- Carries 630 A from the upper jaw of one pole of a fuse switch to the lowest of three busbars; at most 3.5 A/mm².
- Datum: X from the pole's middle, Y up from the unit's lower edge, Z forward from the busbars.
- Jaw: two copper leaves on a face at Z 24, each held by two 5 mm rivets, at X ±20, Y 196.5 and 211.5. Nothing live may stand below Y 189 in front of the base's floor, Z 14.
- Base: the same face lies against a plastic hood; M4 screws from the front at X ±22, Y 235. Room: X ±32, up to Y 251.5.
- Behind the floor, a plastic tray at Z 3 separates the strap from the two upper bars.
- Busbar contact: a copper foot, 62 x 15 x 3 mm, welded on at Y 86 to 101, Z 0 to 3.
- Clamp: M8 screw at Y 105.5 pulls 6.25 kN; two heel screws at X ±12, Y 114 push the strap forward with half of that.
- 20,000 a year.

The jaw is in front of the base's floor and the busbar behind it, so the strap turns back over the top at Y 251 and runs down behind the floor to Y 86. ETP copper keeps the loss low: 235 mm of 62 x 4 mm strip has 17.2 x 235 / 248 = 16 µΩ, or 6.5 W at 630 A.

The full section carries 630 / 248 = 2.5 A/mm². Across a pair of rivet holes 51.8 mm of width remains, which gives 3.0 A/mm².

The clamp also bends the tail. Beside the 9 mm screw hole the stress is 3,125 x 8.5 / 141 = 188 MPa, so the copper must be at least half-hard. Both bends have an inside radius of 4 mm, one thickness.

It is pierced, cropped and bent in a progressive die. The M4 holes are tapped in the strap itself, so no nuts are needed behind it. Silver keeps the joint faces low in resistance.

CAD program (CadQuery, mm):

```python
"""Long strap."""

import cadquery as cq

MID = 138
SIDES = (-1, 1)
BLADE_Z = 38
BARS = [146 + 60 * k for k in (1, 0, -1)]  # 60 mm busbar system, bars 12 to 30 wide and 5 or 10 thick
COPPER, TAIL_Z, PAD_Z = 4, 3, 20
STRAP_W = 62
TURN_Y = 249
STRAP_SCREWS = [(s * 22, 235) for s in SIDES]
CLAMP_Y = 19.5
CLAMP_HOLE = 9
JAW_W = 30
SKIRTS = (38, 43)
SET_BACK = 8
FEED_END = MID + SKIRTS[1] + SET_BACK
FEED_JAW = FEED_END + JAW_W / 2
RIVET, RIVET_X, RIVET_Y = 5.1, 20, 7.5
FLOOR_Z = 14


def strip(bar):
    """Bent strip from the pad to the bar, with an inner bend radius."""
    outer, inner = TURN_Y + COPPER / 2, TURN_Y - COPPER / 2
    r_in, r_out = COPPER, 2 * COPPER
    return (
        cq.Workplane("YZ")
        .moveTo(FEED_END, PAD_Z + COPPER)
        .lineTo(outer - r_out, PAD_Z + COPPER)
        .tangentArcPoint((r_out, -r_out))
        .lineTo(outer, TAIL_Z + r_out)
        .tangentArcPoint((-r_out, -r_out))
        .lineTo(bar, TAIL_Z)
        .lineTo(bar, TAIL_Z + COPPER)
        .lineTo(inner - r_in, TAIL_Z + COPPER)
        .tangentArcPoint((r_in, r_in))
        .lineTo(inner, PAD_Z - r_in)
        .tangentArcPoint((-r_in, r_in))
        .lineTo(FEED_END, PAD_Z)
        .close()
        .extrude(STRAP_W / 2, both=True)
    )


bar = BARS[2]

# The pad is screwed to the base's hood, and the tail lies between the base's floor and the plastic tray
strap = strip(bar)

screw_holes = (
    cq.Workplane("XY", origin=(0, 0, PAD_Z))
    .pushPoints(STRAP_SCREWS)
    .circle(4 / 2)
    .extrude(BLADE_Z - PAD_Z)
)
rivet_holes = (
    cq.Workplane("XY", origin=(0, FEED_JAW, PAD_Z))
    .rarray(2 * RIVET_X, 2 * RIVET_Y, 2, 2)
    .circle(RIVET / 2)
    .extrude(BLADE_Z - PAD_Z)
)
clamp_hole = (
    cq.Workplane("XY", origin=(0, bar + CLAMP_Y, 0))
    .circle(CLAMP_HOLE / 2)
    .extrude(FLOOR_Z)
)

result = strap.cut(screw_holes).cut(rivet_holes).cut(clamp_hole)
```
